One push from below should release a toy dinosaur's tail; otherwise it must stay on. This part sits in the tail and locks it to a fixed blade.

Heights are from the blade's underside.
- Blade: 4 mm thick, 9 mm high. Its top edge has a notch 2.9 mm long, along the tail, and 1.9 mm deep.
- Travel: 2.4 mm upward to release.
- Spring: 4 mm outside, 3.4 mm inside, standing between 11.5 and 17.5 mm. It pushes the part down and must be kept central.
- The tail's underside lies about 10.5 mm below the datum and has a slot 5.3 mm wide across the tail. A fingertip must find the part there.
- The tail's left and right halves close round the part. Inside, they leave it a pocket 9.4 mm across and 2.9 mm along the tail, from 5 mm below the datum to 13.9 mm above. A 4.4 mm bore for the spring runs on up to 17.5 mm.
- Pull on the tail: 30 N, along the blade.
- 60,000 needed each year.

The blade passes right through the latch, so I make the latch a flat frame round it: one ABS moulding, 2.6 mm thick, that slips into the 2.9 mm notch.

The window is 4.4 mm wide and 10 mm high. At rest the bar above it sits 1.8 mm deep in the notch. Pushed up by 2.4 mm, it clears the blade by 0.6 mm, and the window's lower edge still stays 0.4 mm below it.

The bar is 4.3 mm high. A 30 N pull presses on it with 30/(4 × 1.8) = 4.2 MPa and bends it to about 10 MPa, which ABS stands well.

Below the frame a 5 mm stem passes the slot and ends in a foot up to 7 mm wide, which stands out of the tail for the finger. On top, a 2.4 mm peg keeps the spring central. The flat shape parts at mid-thickness, without slides.

CAD program (FreeCAD, mm):

```python
"""Tail button. X runs across the tail, Y up; the blade's underside lies at Y = 118. The bar over its window latches the blade."""

import FreeCAD as App
import Part
from FreeCAD import Vector

BLADE_HALF = 2
BLADE_Z = (118, 127)
BUTTON_FOOT = 102.6
BUTTON_THICK = 2.6
BUTTON_TRAVEL = 2.4
LATCH = 1.8
SPRING_Z = (129.5, 135.5)
BUTTON_Z = (BLADE_Z[0] - BUTTON_TRAVEL - 2.6, SPRING_Z[0])  # its frame

low, high = BUTTON_Z
outline = [(-4.5, low), (-2.5, low), (-2.5, BUTTON_FOOT + 1.5), (-3.5, BUTTON_FOOT + 1.5), (-3, BUTTON_FOOT), (3, BUTTON_FOOT), (3.5, BUTTON_FOOT + 1.5),
           (2.5, BUTTON_FOOT + 1.5), (2.5, low), (4.5, low), (4.5, high), (-4.5, high)]
points = [Vector(x, y, -BUTTON_THICK / 2) for x, y in outline]
button = Part.Face(Part.makePolygon(points + points[:1])).extrude(Vector(0, 0, BUTTON_THICK))

window_width = 2 * BLADE_HALF + 0.4
window_height = BLADE_Z[1] - BLADE_Z[0] + 1
window = Part.makeBox(window_width, window_height, BUTTON_THICK + 2,
                      Vector(-window_width / 2, BLADE_Z[1] - LATCH - window_height, -BUTTON_THICK / 2 - 1))
button = button.cut(window)

peg = Part.makeCylinder(1.2, 2.5, Vector(0, high, 0), Vector(0, 1, 0))  # the spring's peg
button = button.fuse(peg).removeSplitter()

result = button
Part.show(result)
```
